- Covers two lithium cells on top of a robot's connector box. A dealer opens it every few years to change them.
- Datum: the middle of the flat seat, y along the cells.
- The cells lie side by side, together 29.4 mm wide and 50.5 mm long, and rise 11.5 mm above the seat.
- A 1.6 mm foam pad, glued inside the cover, is to be squeezed by about 0.5 mm to hold them down.
- Two plugs, 6 mm across and 6.5 mm high, stand at (±11.5, 31.5). At their foot is a collar 8 mm across.
- Each cell's two leads, 1.2 mm thick, run along its outer side, up to 15.6 mm from the middle, and rise to 11.4 mm above the seat before they drop into the plug.
- M3 threads in the seat at (0, ±35), 6 mm deep.
- Hand knocks, indoors, 5 to 45 °C.
- 500 a year.

The foam sets the inside height: 11.5 mm of cell plus 1.1 mm for the squeezed pad gives 12.6 mm. With a 2.4 mm wall the lid is 15 mm high, on a base of 39 × 80 mm.

The screws sit at the two ends, in wells 9 mm wide that are open at the top and at the end face. Their floor is only 2.4 mm thick, so a short M3 × 6 holds the lid and a key reaches it easily. The wells' inner walls pass 2.2 mm from the plugs and 1.3 mm from their collars.

All walls have draft along one direction, wells included, so a plain two-part mould makes the lid without slides. That matters at 500 a year. ABS takes knocks and moulds well at this wall, and the top edge is rounded by 2 mm.

The model, in CadQuery:

```python
"""Battery lid."""

import math
import cadquery as cq

DRAFT = 1.2
CLEARANCE = {3: 3.4, 4: 4.5, 5: 5.5, 6: 6.6, 8: 9, 10: 11}
LID = (39, 80, 15)
LID_WALL = 2.4
TAPER = math.tan(math.radians(DRAFT))


def stepped(width, length, r, levels, y=0, least=1.0):
    """A solid through a rounded rectangle's insets: levels of (height, inset); a corner keeps the least radius."""
    sections = [
        cq.Sketch()
        .rect(width - 2 * by, length - 2 * by)
        .vertices()
        .fillet(max(r - by, least))
        .reset()
        .moved(cq.Location(cq.Vector(0, 0, h)))
        for h, by in levels
    ]
    return cq.Workplane("XY", origin=(0, y, 0)).placeSketch(*sections).loft(ruled=True)


LID_SCREWS = LID[1] / 2 - 5
LID_ROOM_H = LID[2] - LID_WALL


def battery_lid_body():
    body = stepped(LID[0], LID[1], 4, [(0, 0), (LID[2], 2 * LID[2] * TAPER)])
    return body.faces(">Z").edges().fillet(2)


def lid_wells(grown=0.0):
    levels = [(-2 if grown else LID_WALL, 0), (LID[2] + 1, -0.4)]
    front, back = [
        stepped(9 + 2 * grown, 20 + 2 * grown, 4 + grown, levels, y=side * (LID_SCREWS + 5.5))
        for side in (1, -1)
    ]
    return front.union(back)


def lid_screw_holes():
    return (
        cq.Workplane("XY", origin=(0, 0, -0.5))
        .pushPoints([(0, LID_SCREWS), (0, -LID_SCREWS)])
        .circle(CLEARANCE[3] / 2)
        .extrude(LID_WALL + 1)
    )


def battery_lid_room():
    room = stepped(LID[0], LID[1], 4, [(-1, LID_WALL), (LID_ROOM_H, LID_WALL + 2 * LID[2] * TAPER)])
    return room.cut(lid_wells(2)).faces(">Z").edges().fillet(0.8)


def make_battery_lid():
    return (
        battery_lid_body()
        .cut(battery_lid_room())
        .cut(lid_wells())
        .cut(lid_screw_holes())
    )


result = make_battery_lid()
```
